Background: a packaging cell stands on welded frames, each with four corner uprights. Two fast robots hang from the top of each frame. This is the plain upright; 36 are needed a year.

Requirements, with heights from its lower end:
- It reaches from 0 to 2,040 mm, where the roof sheet lies on it.
- Beams 120 mm square are welded to two adjacent faces, with centres at 1,980 mm on both and at 60 mm on one. Their outer faces must end flush with the upright's. Braces join both at 1,538 mm.
- A plate with the levelling foot closes the lower end.
- It carries 6.6 kN downward when the frame rocks on two feet.
- The robots push its head sideways with 100 N. With the foot free to tilt and the head held square, it may move 0.3 mm.
- Mass: 40 kg at most, for two fitters.
- Dry hall, wiped daily.

Sway settles the section; the weight hardly matters. I take square tube of 120 × 120 × 5 mm in S235, which also brings its faces flush with the beams.

Its second moment of area is about 4.9 × 10⁶ mm⁴, so 100 N at 2,040 mm moves the head 100 × 2040³ / (3 × 210,000 × 4.9 × 10⁶) = 0.28 mm. A tube of 100 × 100 × 4 would move 0.6 mm. Under 6.6 kN the 2,240 mm² of steel carry only 3 MPa.

The tube weighs 36 kg. A wall of 10 mm would nearly double that and break the limit.

The piece is one length of stock, sawn square at both ends to 2,040 mm. It has no holes, because everything that meets it is welded on. Square ends matter most: they set the frame's height and leave an even gap for the weld at the foot. Paint follows once the frame is welded.

CAD program (FreeCAD, mm):

```python
"""Post. It stands along z with z = 0 at half its length, 1,020 mm above the lower end."""

import FreeCAD as App
import Part
from FreeCAD import Vector

POST_Z = 120
FRAME_TOP = 2160
TUBE_W, TUBE_H, TUBE_WALL, TUBE_R = 120, 120, 5, 10
POST_L = FRAME_TOP - POST_Z


def rounded_bar(w, h, r, length):
    """A bar along z with rounded corners, centred on the origin."""
    box = Part.makeBox(w, h, length, Vector(-w / 2, -h / 2, -length / 2))
    corners = [e for e in box.Edges if e.BoundBox.ZLength > length / 2]
    return box.makeFillet(r, corners)


length = POST_L

outer = rounded_bar(TUBE_W, TUBE_H, TUBE_R, length)
inner = rounded_bar(TUBE_W - 2 * TUBE_WALL, TUBE_H - 2 * TUBE_WALL, TUBE_R - TUBE_WALL, length)

result = outer.cut(inner)
Part.show(result)
```
